A router's saddle needs a platform behind it, over the cross beam. Datum: pinion axis, at the saddle's middle; x left, y toward the saddle, top face z = 0.

- Saddle's back at y = 232; M8 screws come through it.
- Pinion, 51 mm in diameter, reaches down through the platform. The rack's top lies at z = -23.
- Rack drive: M10 at (241, 0) and (-88, ±88); M6 at (-76, 128) and (-44, 128). Thrust 2260 N along x and, as the teeth are helical (19.5°), 800 N up or down.
- M6 for chain posts: x ±195 and ±305 at y 132 and 176; x -285 and -395 at y -56 and -100.
- M6 for manifolds: (298, -28), (432, -28), (-148, 12), (-282, 12).
- M6 for pump: (-385, -10), (-385, 94). Earth M6: (-190, -58).
- M12 switch: (400, 72).
- Ends strike buffers at x = ±450.
- Carries 40 kg, centred 230 mm from the saddle.
- 40 a year.

Everything here bolts to one flat face and travels with the saddle, so I take a light, flat plate: 6061 tooling plate, milled to outline and drilled.

The thickness is 20 mm, which leaves 3 mm over the rack. The front edge then takes six M8 threads, 22 mm deep, with 6 mm of metal on either side. At 900 mm wide, the plate sags 392 x 230³ / (3 x 69,000 x 6 x 10⁵) = 0.04 mm under the equipment, which hardly moves the pinion. At full thrust the teeth's 800 N, at the same reach, bends it by another 0.08 mm, up or down. Through the slant of the teeth that shifts the saddle by 0.08 x tan 19.5° = 0.03 mm, which I accept.

The ends stand at ±450, so the plate itself meets the buffers edge on, where it is stiffest. It is 345 mm deep and ends 13 mm behind the last post screws.

A 60 mm hole passes the 51 mm pinion, with room for the drive to swing into mesh. The switch has a 12.5 mm hole and is held by its two nuts. All other holes in the face are tapped through.

The part in CadQuery (millimetres):

```python
"""Shelf. Reaches over the beam. It has the axes of the X drive: x to the left, y to the front"""

import math
import cadquery as cq


def grid(xs, ys):
    return [(x, y) for x in xs for y in ys]


def pair(half, middle=0):
    return [middle - half, middle + half]


GUIDE_H = 45
MODULE = 1.5
TOOTH_PITCH = 5
PINION_TEETH = 30
PINION_R = PINION_TEETH * TOOTH_PITCH / math.tau
RACK = 20
SWITCH_HOLE = 12.5
BEAM = (250, 350, 10)
BEAM_Y = 610
X_PAD = (40, 15)
X_RACK_Y = 740
X_RAIL_Y = BEAM_Y - X_PAD[1]
SHELF_EARTH = (190, 840)
BELT_PITCH = 5
MOTOR_TEETH = 24
WHEEL_TEETH = 120
DRIVE_BELT = 142


def belt_centres(large, small, teeth):
    """Distance between the axes of two pulleys under a belt of so many teeth."""
    r1, r2, centres = large * BELT_PITCH / math.tau, small * BELT_PITCH / math.tau, teeth * BELT_PITCH / 3
    for _ in range(30):
        lean = math.asin((r1 - r2) / centres)
        centres = (teeth * BELT_PITCH - math.pi * (r1 + r2) - 2 * lean * (r1 - r2)) / (2 * math.cos(lean))
    return round(centres, 2)


MOTOR_X = belt_centres(WHEEL_TEETH, MOTOR_TEETH, DRIVE_BELT)
PIVOT = (MOTOR_X + 85, 0)
SWING_BOLTS = grid([-88], pair(88))
MOUNT_T = 20
PINION_HOLE = 60
LUG_X = -60
LUG_Y = 128
LUG_HOLES = pair(16)
X_PINION_Y = X_RACK_Y + RACK - MODULE + PINION_R
SADDLE_T = 25
SADDLE_HALF = 450
SADDLE_Y = X_RAIL_Y - GUIDE_H  # back face
SHELF_D = 345
SHELF_SCREWS = [*pair(100), *pair(190), *pair(410)]
X_SWITCH, PUMP_AT, PUMP_HOLES = (-400, 710), (385, 740), pair(52)
RIB = (50, 45)
Z_RAIL_Y = SADDLE_Y - SADDLE_T - RIB[1]
SLIDE_T = 25
BLOCK_BAR = (70, 25)
SLIDE_Y = Z_RAIL_Y - GUIDE_H - BLOCK_BAR[1] - SLIDE_T  # front face
BOX = (360, 118, 63)
BOX_T = 2
MANIFOLD_AT = ((-365, 810), (215, 770))
MANIFOLD_HOLES = pair(67)
Z_CHAIN = (106, 44, 45, 125, 75)
BIG_CHAIN = (106, 74, 89, 100, 100)
Z_SEAT = Z_CHAIN[1] / 2 + 1
Z_CHAIN_Y = SLIDE_Y - BOX[2] + BOX_T + Z_SEAT
TRAY = (130, 88)
X_CHAIN_Y = BEAM_Y + BEAM[0] + TRAY[0] / 2
POST_HOLES = grid(pair(55), (-14, 30))
Z_POST_X = 250
X_POST_X = 340


def drive_mount(plate):
    """The holes that a plate needs to carry a rack drive."""
    return (
        plate.faces(">Z").workplane(origin=(0, 0, 0))
        .hole(PINION_HOLE)
        .pushPoints([PIVOT, *SWING_BOLTS]).hole(10)
        .pushPoints([(LUG_X + x, LUG_Y) for x in LUG_HOLES]).hole(6)
    )


Z_POST_Y = Z_CHAIN_Y + 2 * Z_CHAIN[3] + Z_SEAT
X_POST_Y = X_CHAIN_Y - BIG_CHAIN[0] / 2 - 4


def here(x, y):
    return -x, X_PINION_Y - y


front = X_PINION_Y - SADDLE_Y
shelf = cq.Workplane("XY", origin=(0, front - SHELF_D, -MOUNT_T)).box(
    2 * SADDLE_HALF, SHELF_D, MOUNT_T, centered=(True, False, False)
)
shelf = drive_mount(shelf)
shelf = (
    shelf.faces(">Y").workplane(origin=(0, front, -MOUNT_T / 2))
    .pushPoints([(x, 0) for x in SHELF_SCREWS]).hole(8, 22)
)
shelf = (
    shelf.faces(">Z").workplane(origin=(0, 0, 0))
    .pushPoints([here(x + u, Z_POST_Y + v) for x in pair(Z_POST_X) for u, v in POST_HOLES]).hole(6)
    .pushPoints([here(X_POST_X + u, X_POST_Y - v) for u, v in POST_HOLES]).hole(6)
    .pushPoints([here(x + u, y) for x, y in MANIFOLD_AT for u in MANIFOLD_HOLES]).hole(6)
    .pushPoints([here(PUMP_AT[0], PUMP_AT[1] + v) for v in PUMP_HOLES] + [here(*SHELF_EARTH)]).hole(6)
    .pushPoints([here(*X_SWITCH)]).hole(SWITCH_HOLE)
)

result = shelf
```
